- Joins the zoom grip of a projector lens to its cam barrel, and takes the end stop's load.
- Datum: a shoulder inside the grip that this part seats against from the front.
- Grip: 76.7 mm throat behind the shoulder. Three pads at thirds, at 41.2 mm radius, each with a 2 mm tapping screw 2 mm ahead of the datum that reaches in to 37.2 mm radius.
- Cam barrel: 71.5 mm outside, front end 10.5 mm ahead. Three M2 holes at thirds, 7.5 mm behind the datum, screwed up from outside behind the grip.
- Stop: a screw head, 3.8 mm in diameter, on a fixed 71 mm barrel, 17 mm ahead of the datum and reaching 37.5 mm radius. Swing 82°, centred opposite one of the grip's screws.
- 5 N m from the grip against the stop; 0.4 N m to the cam barrel.
- 4,000 a year, room temperature.

The ring needs tough, springy fingers and a notch that takes knocks, which suits moulded polycarbonate. It is a sleeve about 2 mm thick and 30 mm long.

The stop's notch is cut into its front edge. So the 5 N m goes from the grip's screws straight to the stop, as 5 N m / 36.7 mm = 136 N, and the cam barrel is spared the twist. It still takes 136 N sideways, since a single stop pushes back on one side only. The round screw head will mark the notch's ends under that load.

Three bosses meet the grip's pads and give the tapping screws 4 mm of thread. At the rear, slits 2.2 mm wide free three tabs. The draft leaves about 0.15 mm between tab and cam barrel, and the screws spring the tabs across it, so the sleeve isn't pulled out of round.

Slits, notch and bosses all lie along the draw. The radial holes and the recesses for the screw heads are cut afterwards, which saves three slides in the mould.

The model, in FreeCAD:

```python
"""Coupling ring.

z runs rearward from the lens's front face, so the datum, the grip's shoulder, is at BOSS_REAR.
"""

import math

import FreeCAD as App
import Part
from FreeCAD import Vector

THIRDS = (0, 120, 240)
DRAFT = 1
LEAN = 0.01  # the least draft, as a slope
CAM_SWEEP = 84
CAM_R = 35.75
STOP_AT, STOP_HEAD_D = 180, 3.8
ZOOM_SWEEP = CAM_SWEEP - 2
ZOOM_STOP_Z = 45.5
ZOOM_REAR = 64.5
ZOOM_SCREW_Z = 60.5
COUPLING_R, COUPLING_REAR, RIM_L, RIM_DROP = 38, 73.3, 0.8, 0.4
TAB_W, SLIT_W, TAB_SCREW_Z, TAB_SEAT_R, RECESS_L, RECESS_W = 9.4, 2.2, 70, 37.2, 4, 3.6
RECESS_CORNER = 0.8
SKIRT_AT, SKIRT_SWEEP, SKIRT_H = 27, 60, 0.8
COUPLING_FRONT, BOSS_R, BOSS_W, BOSS_FRONT, BOSS_REAR = 43.5, 41.2, 4.6, 58, 62.5
M2_CLEAR = 2.2
ZOOM_PILOT = 1.7

AXIS = Vector(0, 0, 1)


def polygon(points):
    """A flat face with these corners."""
    return Part.Face(Part.makePolygon([*points, points[0]]))


def section(points):
    """An outline in a plane through the axis: (r, z)."""
    return polygon([Vector(r, 0, z) for r, z in points])


def turned(body, angle):
    """The body turned about the axis."""
    return body.rotated(Vector(0, 0, 0), AXIS, angle)


def drafted(outline, start, end, draft):
    """A block along z that narrows from start to end; outline(inset) gives its corners."""
    inset = abs(end - start) * math.tan(math.radians(draft))
    near = [Vector(x, y, start) for x, y in outline(0)]
    far = [Vector(x, y, end) for x, y in outline(inset)]
    walls = [[near[i - 1], near[i], far[i], far[i - 1]] for i in range(len(near))]
    return Part.Solid(Part.Shell([polygon(points) for points in [near, far, *walls]]))


def rectangle(x, y, length, width, inset):
    """The corners of a rectangle centred on (x, y), its sides moved in by the inset."""
    dx, dy = length / 2 - inset, width / 2 - inset
    return [(x - dx, y - dy), (x + dx, y - dy), (x + dx, y + dy), (x - dx, y + dy)]


def notch(sweep_angle, inset):
    """The corners of a notch that lets a stop screw's head swing through this angle."""
    corners = []
    for side, r in ((-1, 20), (-1, 80), (1, 80), (1, 20)):
        turn = App.Rotation(AXIS, STOP_AT + side * sweep_angle / 2)
        place = turn.multVec(Vector(r, side * (STOP_HEAD_D / 2 - inset), 0))
        corners.append((place.x, place.y))
    return corners


def wall(z):
    lean = LEAN * abs(z - BOSS_REAR)
    return [(CAM_R + 0.08 + lean, z), (COUPLING_R + 0.1 - lean, z)]


def rim(z):
    return [wall(z - RIM_L)[1], (COUPLING_R - RIM_DROP, z), wall(z)[0]]


inner, outer = wall(BOSS_REAR)
ring = section([*wall(COUPLING_FRONT), outer, *rim(COUPLING_REAR), inner]).revolve(Vector(0, 0, 0), AXIS, 360)

skirt = section(
    [wall(COUPLING_REAR)[0], wall(COUPLING_REAR - RIM_L)[1], *rim(COUPLING_REAR + SKIRT_H)]
).revolve(Vector(0, 0, 0), AXIS, SKIRT_SWEEP)
for angle in THIRDS:
    ring = ring.fuse(turned(skirt, angle + SKIRT_AT))

boss_l = BOSS_R - COUPLING_R + 1
boss = drafted(
    lambda inset: rectangle(BOSS_R - 0.02 - boss_l / 2, 0, boss_l, BOSS_W, inset),
    BOSS_REAR,
    BOSS_FRONT,
    DRAFT * 0.6,
)
for angle in THIRDS:
    ring = ring.fuse(turned(boss, angle))

for y in (-(TAB_W + SLIT_W) / 2, (TAB_W + SLIT_W) / 2):
    slit = drafted(
        lambda inset: rectangle(CAM_R, y, 8, SLIT_W + 0.1, inset),
        COUPLING_REAR,
        ZOOM_REAR,
        DRAFT,
    )
    for angle in THIRDS:
        ring = ring.cut(turned(slit, angle))

ring = ring.cut(
    drafted(
        lambda inset: notch(ZOOM_SWEEP + 0.1, inset),
        COUPLING_FRONT,
        ZOOM_STOP_Z + 2.5,
        DRAFT * 0.6,
    )
)

recess = Part.makeBox(
    2, RECESS_W, RECESS_L, Vector(TAB_SEAT_R, -RECESS_W / 2, TAB_SCREW_Z - RECESS_L / 2)
)
recess = recess.makeFillet(RECESS_CORNER, [edge for edge in recess.Edges if edge.BoundBox.XLength > 1])
tab_hole = Part.makeCylinder(M2_CLEAR / 2, 3, Vector(TAB_SEAT_R, 0, TAB_SCREW_Z), Vector(-1, 0, 0))
zoom_hole = Part.makeCylinder(ZOOM_PILOT / 2, 6, Vector(BOSS_R, 0, ZOOM_SCREW_Z), Vector(-1, 0, 0))
for angle in THIRDS:
    for tool in (recess, tab_hole, zoom_hole):
        ring = ring.cut(turned(tool, angle))

result = ring
Part.show(result)
```
